Below the nose of a spraying drone hangs a pod of cameras and radar, and this part keeps the ground and stiff crop from reaching it from beneath and behind. Seen from the middle of the frame's front edge, at the underside of its floor plate, the pod starts 197 mm ahead, is 136 mm wide and reaches 84 mm down. The spray tank's front lies 125 mm ahead, lower down, and must stay clear. Fixing is possible only under the floor plate behind that front edge, near y = ±98, where there are M4 threads 11 and 31 mm back. Allow for 200 N pushing up on the lowest point, and for daily washing. One is fitted to each of 4,000 aircraft a year.

A bar across, below the level of the pod, with a leg at each side does the job, and one bent tube makes all of it without a weld. The crossbar runs 157 mm ahead of the frame's edge, between tank and pod, and its underside is 103 mm down, 19 mm lower than the pod.

Each leg takes 100 N at 157 mm, or 15.7 N m at the plate's edge. A 14 mm tube with a 3 mm wall has a section modulus of 241 mm³, so the stress is 65 MPa. Across the first screw hole, where at most 10 N m remains, it is some 80 MPa; 6063-T6 bears over 200. The thick wall also lets the M4 screws clamp through the tube without crushing it.

The tube is bent soft round a 32 mm radius and then aged to strength. The four 4.5 mm holes are drilled afterwards in a jig, so bending can't shift them. Red powder coating protects it and makes it easy to see.

Daily washing calls for a drain: water that enters the open ends runs down into the crossbar, 89 mm lower, and in a closed bar it would stay there, where the bore has no coating. A 5 mm hole through the lower wall at the middle of the crossbar lets it out. It is drilled before coating; 200 N bends the bar there by at most 9.8 N m, which gives some 63 MPa at the hole.

CAD program (build123d, mm):

```python
"""Nose guard. x is forward, y left, z up; the middle of the frame's front edge, at the floor plate's underside, is at (115, 0, 496)."""

import math
from collections import namedtuple
from build123d import *

Z = Vector(0, 0, 1)
CLEAR = {3: 3.4, 4: 4.5, 5: 5.5, 6: 6.6, 8: 9}  # ISO 273 medium
FRAME_Z = 498
FLOOR_T = 2
FLOOR_Z = FRAME_Z - FLOOR_T
GUARD_D, GUARD_WALL, GUARD_R, GUARD_SCREW_X, GUARD_DRAIN_D = 14, 3, 32, (84, 104), 5
GUARD_PATH = [(76, 98, FLOOR_Z - GUARD_D / 2), (140, 98, FLOOR_Z - GUARD_D / 2), (272, 58, 400)]
Drilling = namedtuple("Drilling", "at along d depth tap thread ream flat", defaults=(0, 0, False, False))


def sin(angle):
    return math.sin(math.radians(angle))


def tan(angle):
    return math.tan(math.radians(angle))


def outline(points, plane):
    """A sketch through corners (u, v) or (u, v, radius)."""
    spots, ends = [Vector(*p[:2]) for p in points], []
    for k, (spot, point) in enumerate(zip(spots, points)):
        radius = point[2] if len(point) > 2 else 0
        back, on = (spots[k - 1] - spot).normalized(), (spots[(k + 1) % len(spots)] - spot).normalized()
        half = back.get_angle(on) / 2
        ends.append([spot + back * radius / tan(half), spot + (back + on).normalized() * (radius / sin(half) - radius), spot + on * radius / tan(half)] if radius > 0 else [spot])
    edges = []
    for here, there in zip(ends, ends[1:] + ends[:1]):
        if len(here) == 3:
            edges.append(Edge.make_three_point_arc(*here))
        if (there[0] - here[-1]).length > 1e-6:
            edges.append(Edge.make_line(here[-1], there[0]))
    return plane * Face(Wire(edges))


def turned(points, at=(0, 0, 0), way=Z, mode=Mode.ADD):
    """Revolves corners (radius, height) about an axis."""
    way = way.normalized()
    out = Plane(at, z_dir=way).x_dir.rotate(Axis((0, 0, 0), way), 37)
    revolve(outline(points, Plane(at, x_dir=out, z_dir=out.cross(way))), Axis(at, way), mode=mode)


def drilled(at, along, d, depth):
    return Drilling(Vector(at), along, d, depth)


def drill(holes):
    """Cuts holes as drill, reamer, spot facer and tap leave them."""
    tools = []
    for hole in holes:
        mouth = [(hole.tap / 2, -1), (hole.tap / 2, hole.thread), (hole.d / 2, hole.thread)] if hole.tap else [(hole.d / 2, -1)]
        with BuildPart(mode=Mode.PRIVATE) as tool:
            turned([(0, -1), *mouth, (hole.d / 2, hole.depth), (0, hole.depth + (0 if hole.flat else 0.3 * hole.d))], hole.at, hole.along)
        tools.append(tool.part)
    for tool in tools:
        add(tool, mode=Mode.SUBTRACT)


def bent(points, radius, d, bore=0):
    """Sweeps a rod or tube along straights joined by bends."""
    with BuildLine(mode=Mode.PRIVATE) as path:
        FilletPolyline(*points, radius=radius)
    start = Plane(points[0], z_dir=Vector(points[1]) - Vector(points[0]))
    sweep(Face(Wire.make_circle(d / 2, start), [Wire.make_circle(bore / 2, start)] if bore else []), path.wire())


GUARD_SCREWS = [(x, s * GUARD_PATH[0][1]) for x in GUARD_SCREW_X for s in (1, -1)]
NOSE_GUARD_PATH = [*GUARD_PATH, *((x, -y, z) for x, y, z in GUARD_PATH[::-1])]
NOSE_GUARD_HOLES = [*(drilled((x, y, FLOOR_Z - GUARD_D), Z, CLEAR[4], GUARD_D + 1) for x, y in GUARD_SCREWS),
                    drilled((GUARD_PATH[-1][0], 0, GUARD_PATH[-1][2] - GUARD_D / 2), Z, GUARD_DRAIN_D, GUARD_WALL + 2)]  # the last drains the crossbar, through its lower wall only

with BuildPart() as guard:
    bent(NOSE_GUARD_PATH, GUARD_R, GUARD_D, GUARD_D - 2 * GUARD_WALL)
    drill(NOSE_GUARD_HOLES)

result = guard.part
```
